Upper half of a slide-in battery case for a quadcopter; 100,000 a year. Datum: the plane where it meets the lower half, y = 0 at the pack's front, x from the middle.

The lower half is a tub, 32.8 x 71.5 mm outside, with 1 mm walls and 2.5 mm corners. In its floor is a spring latch 20 mm wide. The latch's tip is at y 67.5, with its top at z -5.7. A heavy thumb could drive it into the soft cell, so it must be stopped after about 2 mm.

The cell is 30 mm wide, from y 13.5 to 65.5, with its top at z 5.3. It needs 0.8 mm above it for swelling. A circuit board has its top at z 0, held on pegs at (12.8, 3.6) and (-12.8, 10.1). Two sockets face forward: one 9.8 mm wide and 4.4 mm high at x 0, and a micro USB at x -9.5, whose 8 x 3 mm lip starts a little below z 0.

The bay's ceiling is at z 7.5. If the pack can rise there, the latch loses its hold.

Height is the tight dimension. The ceiling's inside lies at z 6.2, which gives the cell 0.9 mm to swell. With a 1.0 mm wall the top is at z 7.2. Two low runners on it rise another 0.18 mm and leave only 0.12 mm under the bay's ceiling, so the pack can't lift the latch out. Narrow runners rub less than the whole top would.

Behind the cell, two ribs reach down to z -3.7. The latch's tip meets them after 2 mm, before it can press on the pouch.

Four ribs at the cell's ends keep it in place. They run 1.3 mm past the joint into the tub, and so line up the two halves for gluing. Two posts hold the board down on its pegs.

Both sockets share one stepped notch in the front edge, open toward the joint, so the mould needs no slide. The part is ABS, injection moulded, and its upper front edge is chamfered to enter the bay.

CAD program (CadQuery, mm):

```python
"""Battery lid, drawn where it sits in the aircraft: the joint is at z = 27.5 and the pack's front at y = -14, so the brief's z is 27.5 less and its y 14 more than here."""

import math
import cadquery as cq

THIN = 1.0
DRAFT = 1.0
TRAY_Z = 35
PACK_HALF, PACK_FRONT, PACK_REAR, PACK_LOW, PACK_SEAM, PACK_TOP = 16.4, -14, 57.5, 20.5, 27.5, 34.7
PACK_LEAD_IN, PACK_LIFT = 1.5, 0.12  # the chamfers of its nose, and the play over its runners
CELL = (30, 52, 9)
CELL_Y = 25.5
PACK_BOARD_Y = -7.3
PACK_PEGS = [(12.8, -3.1), (-12.8, 3.4)]
USB_X = -9.5
LATCH_ROOT = 33
LATCH_TIP = 53.5
LATCH_T = 1.3
LATCH_LIFT = 5.5


def tan(angle):
    return math.tan(math.radians(angle))


def peg(d, z0, z1, at=(0, 0), draft=DRAFT):
    """A round boss or core pin that is d across at z0 and narrows toward z1."""
    height = abs(z1 - z0)
    cone = cq.Solid.makeCone(d / 2, d / 2 - height * tan(draft), height, cq.Vector(*at, z0), cq.Vector(0, 0, z1 - z0))
    return cq.Workplane(obj=cone)


def oblong(width, length, r=0):
    sketch = cq.Sketch().rect(width, length)
    return sketch.vertices().fillet(r).reset() if r else sketch


def rib(x0, x1, y0, y1, z0, z1, draft=DRAFT, r=0):
    """A rib, pad or pocket that has its full size at z0 and narrows toward z1."""
    width, length, less = abs(x1 - x0), abs(y1 - y0), abs(z1 - z0) * tan(draft)
    root = oblong(width, length, r)
    tip = oblong(width - 2 * less, length - 2 * less, r and r - less)
    return (
        cq.Workplane("XY", origin=((x0 + x1) / 2, (y0 + y1) / 2, z0))
        .placeSketch(root, tip.moved(cq.Location(cq.Vector(0, 0, z1 - z0))))
        .loft(ruled=True)
    )


def across(points, x0, x1):
    """A side profile (y, z) run from x0 to x1."""
    return cq.Workplane("YZ", origin=(x0, 0, 0)).polyline(points).close().extrude(x1 - x0)


LATCH_STOP = PACK_LOW + LATCH_T + (LATCH_TIP - LATCH_ROOT) * math.sin(math.radians(LATCH_LIFT))


def pack_form(inset):
    """The upper half of the case, solid, from the seam to the lid; its nose is chamfered to find the bay."""
    lead_in = PACK_LEAD_IN + inset * math.sqrt(2)
    form = rib(inset - PACK_HALF, PACK_HALF - inset, PACK_FRONT + inset, PACK_REAR - inset, PACK_SEAM, PACK_TOP - inset, r=2.5 - inset)
    if not inset:
        form = form.faces(">Z").edges().chamfer(0.5)
    return form.cut(across([(PACK_FRONT - 1, PACK_TOP - lead_in - 1), (PACK_FRONT + lead_in + 1, PACK_TOP + 1), (PACK_FRONT - 1, PACK_TOP + 1)], -20, 20))


def usb_notch(z0, z1):
    """Clears the lip of the micro USB socket, 8 x 3, which overhangs the board's edge."""
    return cq.Workplane("XY", origin=(USB_X - 4.3, PACK_FRONT - 1, z0)).box(8.9, 3.5, z1 - z0, centered=False)


ceiling, behind, wall = PACK_TOP - THIN, CELL_Y + CELL[1] / 2 + 0.2, PACK_HALF - THIN
lid = pack_form(0).cut(pack_form(THIN))

# One stepped notch for the blade socket and the charging socket
lid = lid.cut(rib(-5.1, 5.1, PACK_FRONT - 1, PACK_FRONT + 2, PACK_SEAM - 0.5, PACK_SEAM + 4.6))
lid = lid.cut(usb_notch(PACK_SEAM - 0.5, PACK_SEAM + 2.9))

for x, y in PACK_PEGS:
    lid = lid.union(peg(2.6, ceiling, PACK_SEAM, (x, PACK_BOARD_Y + y)))

for s in (1, -1):
    # A runner under the bay's ceiling, which is at TRAY_Z, keeps the latch down in its catch
    lid = lid.union(rib(s * 13.6, s * 14.8, PACK_FRONT + 3, PACK_REAR - 3, PACK_TOP, TRAY_Z - PACK_LIFT, 45))
    # Behind the cell, a rib stops the latch's tip before the tongue can reach the pouch
    lid = lid.union(rib(s * 4.4, s * 5.6, behind, PACK_REAR - 0.6, ceiling, PACK_SEAM, 0.5))
    lid = lid.union(rib(s * 4.46, s * 5.54, behind + 0.06, PACK_REAR - THIN - 0.12, PACK_SEAM, LATCH_STOP, 0.5))
    for y in (CELL_Y - CELL[1] / 2 - 0.7, behind + 0.6):  # ribs at the cell's ends locate it and the lid
        lid = lid.union(rib(s * (wall - 2.4), s * (wall + 0.4), y - 0.55, y + 0.55, ceiling, PACK_SEAM, 0.5))
        lid = lid.union(rib(s * (wall - 2.34), s * (wall - 0.08), y - 0.49, y + 0.49, PACK_SEAM, PACK_SEAM - 1.3, 3))

result = lid
```
